An air-filled metal bellows lets a stem move the copper electrode of a variable vacuum capacitor. A part inside the bellows must join the stem to the electrode plate and line them up. The datum is the plate's underside.

- The plate has a dimple 9.96 mm across and 2.6 mm deep, with a 0.8 mm radius at its root.
- The stem has a nose 9.96 mm across and 5 mm long. Its 15 mm shoulder stops 8 mm from the datum.
- The bellows' last fold has a 21 mm bore, lies against the plate and needs centring during brazing.
- A fixed guide tube, 15 mm bore and 20 mm outside, comes within 3.37 mm of the datum at one end of travel. Keep clear of it.
- Up to 68 N pulls plate and stem apart.
- Brazing is in one fluxless vacuum heat at 780 °C.
- Make 1,500 a year.

Dimple and nose have the same diameter, so one reamed 10 mm bore takes both and puts plate and stem on one axis, with 0.04 mm of play each. The ring is 8 mm long: 2.6 mm for the dimple, 5 mm for the nose and 0.4 mm between them, so that the stem seats on its shoulder.

I turn it from phosphor bronze, which stands the 780 °C heat and expands nearly as copper does, so the fit at the dimple hardly changes.

The end at the plate is 20.9 mm across and centres the 21 mm bellows. This collar is 2.5 mm long, which leaves 0.87 mm to the guide tube at the end of travel. The rest is 14 mm across, because it enters the tube's 15 mm bore.

A 0.6 mm chamfer at the mouth clears the radius at the dimple's root to within 0.02 mm; a sharp edge would ride up 0.6 mm on it.

The model, in FreeCAD:

```python
"""Seat ring. One reamed bore takes the moving plate's dimple and the stem's nose."""

import FreeCAD as App
import Part
from FreeCAD import Vector

BRAZE_PLAY = 0.1
EDGE = 0.3
BELLOWS_BORE = 21
SEAT_D, SEAT_H, CUFF_H, PILOT_D = 14, 8, 2.5, 10
CUFF_D = BELLOWS_BORE - BRAZE_PLAY


def barrel(d, z0, z1):
    return Part.makeCylinder(d / 2, z1 - z0, Vector(0, 0, z0))


def rims(part, *places):
    """The circular edges at these (diameter, z)."""
    return [e for e in part.Edges if isinstance(e.Curve, Part.Circle) for d, z in places
            if abs(2 * e.Curve.Radius - d) < 0.1 and abs(e.Curve.Center.z - z) < 0.01]


p = barrel(CUFF_D, 0, CUFF_H).fuse(barrel(SEAT_D, CUFF_H, SEAT_H))
p = p.cut(barrel(PILOT_D, 0, SEAT_H)).removeSplitter()
p = p.makeChamfer(EDGE, rims(p, (CUFF_D, CUFF_H), (SEAT_D, SEAT_H)))
p = p.makeChamfer(2 * EDGE, rims(p, (PILOT_D, 0)))

result = p
Part.show(result)
```
